In a desktop robot arm this link turns on a vertical drive and carries a horizontal one. Datum: the point where both axes meet, z up, y along the horizontal axis.
- Below, it stands on a flange face at z = −77.4. A 47.96 mm spigot rises to −70.5, with a 3 mm radial dowel on +x at −75.4.
- Two half clamps, 71.8 mm outside and ending at z = −72.2, grip a rim of 57.4 × 2.8 mm on a 53 mm root.
- The drive's 70 mm flange seats at y = 36: pilot 55.96 mm, eight M3 screws 5 mm deep on a 64 mm circle, a 3 mm dowel 32 mm below the axis. Its body reaches back to y = −20.
- A trim ring springs on to a 75.2 mm diameter beyond y = 30; a pip inside it, 2.8 mm across and 1.4 mm high, keeps it from turning and needs a hole on +x at y = 41. The next link's trim starts at y = 53.
- Supply wires pass inside with a spare coil.
- Peak load 50 N m about either axis. 50 a year.

The drive needs a 56 mm bore deep inside, and the wires need room below it, so the link is a hollow elbow about 78 mm across. I cast it in A356 sand round one core. For 50 a year a pattern and a core box are affordable, and a milled elbow would have to be split.

The cored walls are 3.3 mm or more. The core stops 8 mm behind the drive's seat, which leaves a ring for M3 threads 6.5 mm deep, and 4.5 mm above the lower neck, which makes a stiff ring there.

Only the two mouths are machined. The neck gets the rim, a 48 mm bore and a 3.06 mm slot for the dowel. The other mouth gets a 70.2 mm counterbore, the pilot bore and a collar that ends at y = 52.5, short of the next link's trim.

The neck's root, 53 over 48 mm, is the weakest section. With the slot taken off, 50 N m gives about 11 MPa, which is low for this alloy.

The part in CadQuery (millimetres):

```python
"""Shoulder."""

import math
import cadquery as cq

SHOULDER_HEIGHT = 243.5
M3_CLEAR = 3.4
LEAD_IN = 0.5
PRESS = 0.02
DOWEL_D = 3
DOWEL_DEPTH = 5
REACH = 38
SCREW_D, SCREW_DEPTH = 3, 6.5
MOUNT_PCD = 64
CASING_D = 56
SEAT_DOWEL_ANGLE = 90
NECK_L = 10
NECK_BORE = 48
NECK_ROOT_D = 53
NECK_WALL = 4.5
RIM_D = 57.4
RIM_FACE = 4.6
RIM_T = 2.8
KEY_SLOT = 3.06
KEY_SLOT_DEPTH = 3.8
J1_SEAMS, J2_SEAMS = (132.5, 171.5), (30, 53, 84)
J2_SEAT = J2_SEAMS[2] - NECK_L - REACH
SEAT_D, SEAT_RING = 70.2, 8
COLLAR_D = 75.2
BAND_D = 78
J2_COLLAR_H = 16.5
PIP_AT = 7
PIP_HOLE = 2
SHOULDER_END = J1_SEAMS[1] - SHOULDER_HEIGHT
NECK_Z = SHOULDER_END - NECK_L
SHOULDER_ROWS = [(39, SHOULDER_END, -39, SHOULDER_END, 39), (39, -64, -39, -62, 39), (36, -50, -39, -35, 39), (30, -43, -38, 2, 39), (28, -40, -30, 30, 39),
                 (28, -39, 0, 38, 39), (29, -39, 21, 39, 39), (J2_SEAMS[0], -39, J2_SEAMS[0], 39, 39)]
EVEN, FULL, MOUTH = (3.5, 3.5, 3.5), (4, 4, 3.5), (6, 6, 6)
WALLS = (MOUTH, (3, 3, 3), (7, 4.5, 3.5), (8, 5, 3.5), FULL, EVEN, (3, 3, 3), MOUTH)
SECTION_POINTS, SECTION_STEP = 48, 4


def flat_row(ay, az, by, bz, half, inner=0, outer=0, flank=0):
    """An elliptic section that is symmetric about x = 0, as centre (y, z), half axis (y, z) and half width, inset by its walls."""
    cy, cz, dy, dz = (ay + by) / 2, (az + bz) / 2, (ay - by) / 2, (az - bz) / 2
    length = math.hypot(dy, dz)
    shift, scale = (outer - inner) / 2 / length, 1 - (inner + outer) / 2 / length
    return cy + dy * shift, cz + dz * shift, dy * scale, dz * scale, half - flank


def section_at(rows, t):
    """The outline at t (0 to 1) of the smooth body that the rows control, as a cubic B-spline does."""
    spans = len(rows) - 3
    knots, t = [0, 0, 0, *range(spans + 1), spans, spans, spans], t * spans
    first = min(int(t), spans - 1)
    mix = rows[first:first + 4]
    for level in (1, 2, 3):
        shares = [(t - knots[first + j + level]) / (knots[first + j + 4] - knots[first + j + level]) for j in range(4 - level)]
        mix = [[p + (q - p) * s for p, q in zip(a, b)] for a, b, s in zip(mix, mix[1:], shares)]
    cy, cz, dy, dz, half = mix[0]
    points = []
    for k in range(SECTION_POINTS):
        angle = 2 * math.pi * k / SECTION_POINTS
        u, v = math.cos(angle), math.sin(angle)
        points.append(cq.Vector(half * v, cy + dy * u, cz + dz * u))
    return points


def outlines(rows):
    """Outlines at even steps along the link."""
    fine = 100
    rings, run = [section_at(rows, k / fine) for k in range(fine + 1)], [0]
    for a, b in zip(rings, rings[1:]):
        run.append(run[-1] + sum((q - p).Length for p, q in zip(a, b)) / SECTION_POINTS)
    count, out = round(run[-1] / SECTION_STEP), []
    for step in range(count + 1):
        s = run[-1] * step / count
        k = min(sum(r <= s for r in run) - 1, fine - 1)
        out.append(section_at(rows, min((k + (s - run[k]) / (run[k + 1] - run[k])) / fine, 1)))
    return out


def skin(walls=((0, 0, 0),) * len(SHOULDER_ROWS)):
    """The link's outer body, lofted through its outlines; with walls, the room inside it."""
    rows = [flat_row(*row, *wall) for row, wall in zip(SHOULDER_ROWS, walls)]
    side = cq.Face.makeSplineApprox([ring + ring[:1] for ring in outlines(rows)], tol=0.05, minDeg=3, maxDeg=5)
    rims = [e for e in side.Edges() if (e.startPoint() - e.endPoint()).Length < 1e-5]
    caps = [cq.Face.makeFromWires(cq.Wire.assembleEdges([e])) for e in rims]
    return cq.Workplane(obj=cq.Solid.makeSolid(cq.Shell.makeShell([side, *caps])))


def slab(x=(-200, 200), y=(-200, 200), z=(-300, 300)):
    return cq.Workplane("XY", origin=(x[0], y[0], z[0])).box(x[1] - x[0], y[1] - y[0], z[1] - z[0], centered=False)


# The link's end: the rim that the clamps grip, and the root behind it
neck = (
    cq.Workplane("XZ", origin=(0, 0, NECK_Z))
    .polyline([(0, RIM_FACE), (RIM_D / 2, RIM_FACE), (RIM_D / 2, RIM_FACE + RIM_T), (NECK_ROOT_D / 2, RIM_FACE + RIM_T),
               (NECK_ROOT_D / 2, NECK_L), (0, NECK_L)])
    .close()
    .revolve(360, (0, 0), (0, 1))
)

# What is cut for an output flange: the bore for its spigot, and the slot for its dowel
mouth, end = NECK_BORE / 2 + LEAD_IN, NECK_L + NECK_WALL + 1
neck_bore = (
    cq.Workplane("XZ", origin=(0, 0, NECK_Z))
    .polyline([(0, 0), (mouth, 0), (mouth, RIM_FACE), (NECK_BORE / 2, RIM_FACE + LEAD_IN), (NECK_BORE / 2, end), (0, end)])
    .close()
    .revolve(360, (0, 0), (0, 1))
    .union(slab((0, RIM_D), (-KEY_SLOT / 2, KEY_SLOT / 2), (NECK_Z, NECK_Z + RIM_FACE + KEY_SLOT_DEPTH)))
)

seat = cq.Plane(origin=(0, J2_SEAT, 0), xDir=(1, 0, 0), normal=(0, 1, 0))
collar = (
    cq.Workplane(seat)
    .workplane(offset=J2_SEAMS[0] - J2_SEAT)
    .circle(COLLAR_D / 2)
    .extrude(J2_COLLAR_H - J2_SEAMS[0] + J2_SEAT)
)

# What is cut for a cartridge: counterbore from the mouth to the seat, pilot bore, tapped holes, and the seat of the dowel that clocks it
depth = SEAT_RING + 4
screws = cq.Workplane(seat).polarArray(MOUNT_PCD / 2, 22.5, 360, 8).circle(SCREW_D / 2).extrude(-SCREW_DEPTH)
dowel = cq.Workplane(seat).polarArray(MOUNT_PCD / 2, SEAT_DOWEL_ANGLE, 360, 1).circle((DOWEL_D - PRESS) / 2).extrude(-DOWEL_DEPTH)
seat_room = (
    cq.Workplane("XY", origin=(0, J2_SEAT, 0))
    .polyline([(0, J2_COLLAR_H + 1), (SEAT_D / 2 + 0.3, J2_COLLAR_H + 1), (SEAT_D / 2 + 0.3, J2_COLLAR_H), (SEAT_D / 2, J2_COLLAR_H - 0.3),
               (SEAT_D / 2, 0), (CASING_D / 2 + LEAD_IN, 0), (CASING_D / 2, -LEAD_IN), (CASING_D / 2, -depth), (0, -depth)])
    .close()
    .revolve(360, (0, 0), (0, 1))
    .union(screws)
    .union(dowel)
)

# A blind hole for the band's pip, with the point that its drill leaves
pip_hole = (
    cq.Workplane("XY", origin=(COLLAR_D / 2, J2_SEAMS[0] + PIP_AT + 4, 0))
    .polyline([(0.5, 0), (0.5, M3_CLEAR / 2), (-PIP_HOLE, M3_CLEAR / 2), (-PIP_HOLE - 0.3 * M3_CLEAR, 0)])
    .close()
    .revolve(360, (0, 0), (1, 0))
)

# The cored hollow, which stops short of the ring that takes a cartridge's screws, and of the wall behind the neck
link_room = (
    skin(WALLS)
    .cut(slab(z=(-100, SHOULDER_END + NECK_WALL)))
    .cut(slab(y=(J2_SEAT - SEAT_RING, 60), z=(-BAND_D / 2, 60)))
)

result = (
    skin()
    .union(neck)
    .union(collar)
    .cut(link_room)
    .cut(neck_bore)
    .cut(seat_room)
    .cut(pip_hole)
)
```
